- Job: the backbone of a small linear stage. It carries the guide rail and holds an upright plate at each end.
- Datum: mounting face, centre line, one end face. The plates stand 185 mm apart.
- Host: three pairs of M3 screws from below, 20 mm across, 70 mm apart, centred on the length.
- Rail: 9 mm wide, 182 mm long, underside at height 5.5 mm. Nine M3 screws every 20 mm, the first 14 mm from the end, reach 5 mm below the rail.
- Guide block: 20 mm wide, lowest point at 7.5 mm.
- Carriage: underside at 15.5 mm; its middle 24.2 mm reaches down to 14.7 mm.
- Each plate: two M3 screws 21 mm apart and two 2 × 8 mm dowels 11 mm apart, all at height 3.6 mm. Dowels stand out 3 mm.
- Loads: 25 N down at mid-length; 110 N along the stage at height 22 mm.
- Width: 35 mm at most.
- Indoors, dry. 3,000 a year.

The section is constant along 185 mm, and 3,000 a year justifies a die, so the base is an extruded 6063-T6 channel, 30 mm wide. It is then sawn, milled and drilled.

The 7 mm floor passes 0.5 mm under the guide block. A groove 9.1 mm wide and 1.5 mm deep lines up the rail and leaves 5.5 mm for its threads, so the screws end 0.5 mm above the mounting face. The host's threads are 5 mm deep and stay blind.

Walls 2 mm thick rise to 14.5 mm, 1 mm under the carriage. They triple the bending stiffness, from about 740 to 2,330 mm⁴. Their inner faces are 26 mm apart and clear the carriage's lower middle.

Dowel holes are reamed to 1.98 mm for a press fit, 5 mm deep. One jig in the rail's groove guides them at both ends, which ties the plates to the rail.

The part in build123d (millimetres):

```python
"""Base."""

import math
from build123d import *

WIDTH = 30
CORNER_R = 0.4
EDGE = 0.2
LEAD_IN = 0.3
M3 = 3
M3_PITCH = 0.5
DRILL_POINT, TAP_RUN_OUT = 140, 1.6  # degrees, and pitches drilled beyond a thread
BASE_L, BASE_H, BASE_WALL = 185, 14.5, 2
BASE_FLOOR = 7
SEAT_Z, SEAT_PLAY = 5.5, 0.1  # the groove that lines the rail up
TIE_SPAN, TIE_Z = 21, 3.6  # the screws that hold both plates to the base
TIE_THREAD = 7
MOUNT_SPAN, MOUNT_PITCH, MOUNT_THREAD = 20, 70, 5  # three pairs of M3 in the underside, for the host
DOWEL_D, DOWEL_L, DOWEL_OUT, DOWEL_SPAN = 2, 8, 3, 11
DOWEL_PRESS = 0.02
DOWEL_DRILL = 1.8
REAM_RUN_OUT = 0.5
RAIL_W = 9
RAIL_START = 1
RAIL_PITCH = 20
RAIL_HOLES = 9
RAIL_FIRST = 13


def tan(degrees):
    return math.tan(math.radians(degrees))


def pair(span):
    return -span / 2, span / 2


RAIL_SCREWS = [RAIL_START + RAIL_FIRST + k * RAIL_PITCH for k in range(RAIL_HOLES)]
MOUNT_HOLES = [(x, BASE_L / 2 + k * MOUNT_PITCH) for k in (-1, 0, 1) for x in pair(MOUNT_SPAN)]
TIE_HOLES = [(x, TIE_Z) for x in pair(TIE_SPAN)]
DOWEL_HOLES = [(x, TIE_Z) for x in pair(DOWEL_SPAN)]


def turned(profile):
    """A solid of revolution about z, through points (radius, z)."""
    with BuildPart(mode=Mode.PRIVATE) as body:
        with BuildSketch(Plane.XZ):
            Polygon(*profile, align=None)
        revolve(axis=Axis.Z)
    return body.part


def tapped_hole(d, pitch, depth, through=False):
    """The room of a tapped hole that goes down from z = 0, with its chamfer and the drill's point."""
    mouth = [(0, 0), (d / 2 + EDGE, 0), (d / 2, -EDGE), (d / 2, -depth)]
    if through:
        return turned([*mouth, (0, -depth)])
    core, drilled = (d - pitch) / 2, depth + TAP_RUN_OUT * pitch
    return turned([*mouth, (core, -depth), (core, -drilled), (0, -drilled - core / tan(DRILL_POINT / 2))])


def dowel_hole(d, depth):
    """The room of a blind reamed hole that goes down from z = 0, with its chamfer and the drill's point."""
    core, drilled = DOWEL_DRILL / 2, depth + REAM_RUN_OUT
    return turned([(0, 0), (d / 2 + LEAD_IN, 0), (d / 2, -LEAD_IN), (d / 2, -depth), (core, -depth), (core, -drilled), (0, -drilled - core / tan(DRILL_POINT / 2))])


def facing(origin, normal):
    return Plane(origin, x_dir=(1, 0, 0), z_dir=normal)


def base_section():
    """The extruded channel."""
    with BuildSketch(mode=Mode.PRIVATE) as section:
        Rectangle(WIDTH, BASE_H, align=(Align.CENTER, Align.MIN))
        with Locations((0, BASE_FLOOR)):
            Rectangle(WIDTH - 2 * BASE_WALL, BASE_H, align=(Align.CENTER, Align.MIN), mode=Mode.SUBTRACT)
        fillet(section.vertices(), CORNER_R)
    return section.sketch


with BuildPart() as base:
    with BuildSketch(Plane.XZ):
        add(base_section())
    extrude(amount=-BASE_L)
    with BuildSketch(Plane.XY.offset(SEAT_Z)):
        Rectangle(RAIL_W + SEAT_PLAY, BASE_L, align=(Align.CENTER, Align.MIN))
    extrude(amount=BASE_FLOOR - SEAT_Z, mode=Mode.SUBTRACT)
    with Locations(*[(0, y, SEAT_Z) for y in RAIL_SCREWS]):
        add(tapped_hole(M3, M3_PITCH, SEAT_Z, through=True), mode=Mode.SUBTRACT)
    with Locations(*[facing((x, y, 0), (0, 0, -1)) for x, y in MOUNT_HOLES]):
        add(tapped_hole(M3, M3_PITCH, MOUNT_THREAD), mode=Mode.SUBTRACT)
    for y, way in ((0, -1), (BASE_L, 1)):
        with Locations(*[facing((x, y, z), (0, way, 0)) for x, z in TIE_HOLES]):
            add(tapped_hole(M3, M3_PITCH, TIE_THREAD), mode=Mode.SUBTRACT)
        with Locations(*[facing((x, y, z), (0, way, 0)) for x, z in DOWEL_HOLES]):
            add(dowel_hole(DOWEL_D - DOWEL_PRESS, DOWEL_L - DOWEL_OUT), mode=Mode.SUBTRACT)

result = base.part
```
